Three planet gears drive this disc, which delivers 140 N m at a robot joint's output. Levels count forward from its rear face. The planets' pins have 4 mm ends, 3.5 mm long, on a 55.2 mm circle at 80, 194.8 and 325.2°. A cage behind is held by M3 screws on 39 mm and 4 mm dowels on 51 mm, at 20, 140 and 260°; the dowels also stand 2 mm into the output flange in front, and share the torque with its screws. The main bearing's inner ring, 64 mm bore, starts at 1.8 on a 0.3 mm shim. The output flange lands at 6.1 on a film of sealant, with ten M2.5 screws every 36° from 26° on 60 mm and four M2 every 90° from 74° on 29 mm. A 26 mm thrust washer, 0.5 thick, must stand 0.2 behind the rear face; a 17.96 mm tube passes through, with an O-ring round it in the output flange. Grease must not escape forward. 1,000 yearly.

Each pin brings 140 / (3 × 0.0276) = 1,690 N, and the disc is crowded with threads, so it is steel: 42CrMo4, bought tempered and turned from bar. It needs no hardening afterwards that could move the holes.

A 63.99 mm spigot carries the bearing, and a rim 68.4 mm across, 1.5 mm thick, backs its shim. The thinnest wall between a pin and an M2.5 thread is 2.9 mm.

The M2.5 threads are 4.6 mm deep with a flat drill end, which leaves 0.7 mm of floor: no screw reaches the planets and no grease comes up. The M2 threads are blind too. The holes for cage screws, dowels and pins go through: the sealant under the output flange closes them, and the O-ring closes the gap round the tube. Cap heads of the cage screws sink 3.2 mm. A recess 0.3 mm deep holds the thrust washer. Dowel and pin holes are reamed through disc and cage together, so the pins stand parallel.

CAD program (FreeCAD, mm):

```python
"""Output carrier. z counts forward from the actuator's rear face, so this disc's own rear face lies at z = 41.7."""

import FreeCAD as App
import Part
from FreeCAD import Vector

BREAK = 0.15  # broken edge at a seam
EDGE = 0.2
LEAD = 0.3  # lead-in chamfer
SLIP = 0.01  # play of a bearing ring that slides on, g5
PITCH = {2: 0.4, 2.5: 0.45, 3: 0.5, 4: 0.7}  # ISO metric coarse
CLEARANCE = {2: 2.2, 2.5: 2.7, 3: 3.2}  # ISO 273 fine
DRILL_OVERRUN = 0.8  # a drill goes so far past its tap or reamer
RING_CBORE_D = 6
MAIN_BORE = 64
MAIN_Z = 43.5
MAIN_SHIM_T = 0.3
MAIN_SEAT_Z = MAIN_Z - MAIN_SHIM_T
OUTPUT_PCD = 60
OUTPUT_SCREW_AT = [26 + 36 * k for k in range(10)]
OUTPUT_THREAD = 4.6  # blind, so that no screw reaches the planets and no grease comes out
HUB_PCD = 29
HUB_SCREW_AT = [74 + 90 * k for k in range(4)]
HUB_THREAD = 4.2
TUBE_PASS_D = 18.2
MODULE = 0.8
SUN_TEETH, PLANET_TEETH, PLANETS = 30, 39, 3
RING_TEETH = SUN_TEETH + 2 * PLANET_TEETH
PIN_PCD = MODULE * (SUN_TEETH + PLANET_TEETH)
SHIM_T = 0.2
SUN_SHIM_T = 0.5
SUN_SHIM_SEAT_D = 26.1
GEAR_TOP_Z, CARRIER_TOP_Z, CARRIER_RIM_D = 41.7, 47.8, 68.4
PIN2_END_D = 4
PIN2_FILLET = 0.5
MESH_STEP = 360 / (SUN_TEETH + RING_TEETH)  # a planet meshes with sun and ring at every such angle
PLANET2_AT = [80 + MESH_STEP * n for n in (0, 44, 94)]  # nearly even, and each pin well clear of the ten threads
POST_AT = [PLANET2_AT[0] + 360 / PLANETS * (k - 0.5) for k in range(PLANETS)]
POST_SCREW_PCD = 39
POST_DOWEL_PCD = 51
POST_CBORE_H = 3.2
POST_DOWEL_D = 4


def spaced(pcd, angles, z=0, under=False):
    """Places on a pitch circle; under: on a face that looks to the rear."""
    seat = App.Placement(Vector(pcd / 2, 0, z), App.Rotation(Vector(1, 0, 0), 180 if under else 0))
    return [App.Placement(Vector(0, 0, 0), App.Rotation(Vector(0, 0, 1), a)) * seat for a in angles]


def corners(outline):
    """The points in the XZ plane of an outline of (diameter, z) or (diameter, z, chamfer)."""
    plain, points = [Vector(p[0] / 2, 0, p[1]) for p in outline], []
    for k, p in enumerate(outline):
        here, beside = plain[k], (plain[k - 1], plain[(k + 1) % len(plain)])
        points += [here + (q - here).normalize() * p[2] for q in beside] if len(p) > 2 else [here]
    return points


def turned(outline):
    points = corners(outline)
    half_section = Part.Face(Part.makePolygon(points + points[:1]))
    return half_section.revolve(Vector(0, 0, 0), Vector(0, 0, 1), 360)


def cut_hole(shape, places, profile):
    """profile: (diameter, depth) from the mouth inward."""
    tool = turned([(0, 0), *((d, -h) for d, h in profile), (0, -profile[-1][1])])
    return shape.cut([tool.transformed(place.toMatrix()) for place in places])


def mouth_of(d, chamfer):
    return [(d + 2 * chamfer, 0), (d, chamfer)]


def through_hole(shape, places, d, depth, chamfer):
    return cut_hole(shape, places, [*mouth_of(d, chamfer), (d, depth)])


def tapped_hole(shape, places, d, depth, chamfer):
    """Tapped to depth, with the drill's run-out under it."""
    drill = d - PITCH[d]
    end = depth + DRILL_OVERRUN
    return cut_hole(shape, places, [*mouth_of(d, chamfer), (d, depth), (drill, depth), (drill, end)])


def counterbored_hole(shape, places, screw, d, head, depth):
    return cut_hole(shape, places, [(d, 0), (d, head), (CLEARANCE[screw], head), (CLEARANCE[screw], depth)])


SUN_SHIM_SEAT_Z = GEAR_TOP_Z - SHIM_T + SUN_SHIM_T
OUTPUT_CARRIER = [
    (TUBE_PASS_D, SUN_SHIM_SEAT_Z, EDGE), (SUN_SHIM_SEAT_D, SUN_SHIM_SEAT_Z), (SUN_SHIM_SEAT_D, GEAR_TOP_Z), (CARRIER_RIM_D, GEAR_TOP_Z, BREAK), (CARRIER_RIM_D, MAIN_SEAT_Z),
    (MAIN_BORE - SLIP, MAIN_SEAT_Z), (MAIN_BORE - SLIP, CARRIER_TOP_Z, LEAD), (TUBE_PASS_D, CARRIER_TOP_Z, EDGE),
]
CARRIER_T = CARRIER_TOP_Z - GEAR_TOP_Z

carrier = turned(OUTPUT_CARRIER)
carrier = tapped_hole(carrier, spaced(OUTPUT_PCD, OUTPUT_SCREW_AT, CARRIER_TOP_Z), 2.5, OUTPUT_THREAD, BREAK)
carrier = tapped_hole(carrier, spaced(HUB_PCD, HUB_SCREW_AT, CARRIER_TOP_Z), 2, HUB_THREAD, BREAK)
carrier = counterbored_hole(carrier, spaced(POST_SCREW_PCD, POST_AT, CARRIER_TOP_Z), 3, RING_CBORE_D, POST_CBORE_H, CARRIER_T)
carrier = through_hole(carrier, spaced(POST_DOWEL_PCD, POST_AT, CARRIER_TOP_Z), POST_DOWEL_D, CARRIER_T, EDGE)
carrier = through_hole(carrier, spaced(PIN_PCD, PLANET2_AT, GEAR_TOP_Z, under=True), PIN2_END_D, CARRIER_T, PIN2_FILLET)

result = carrier
Part.show(result)
```
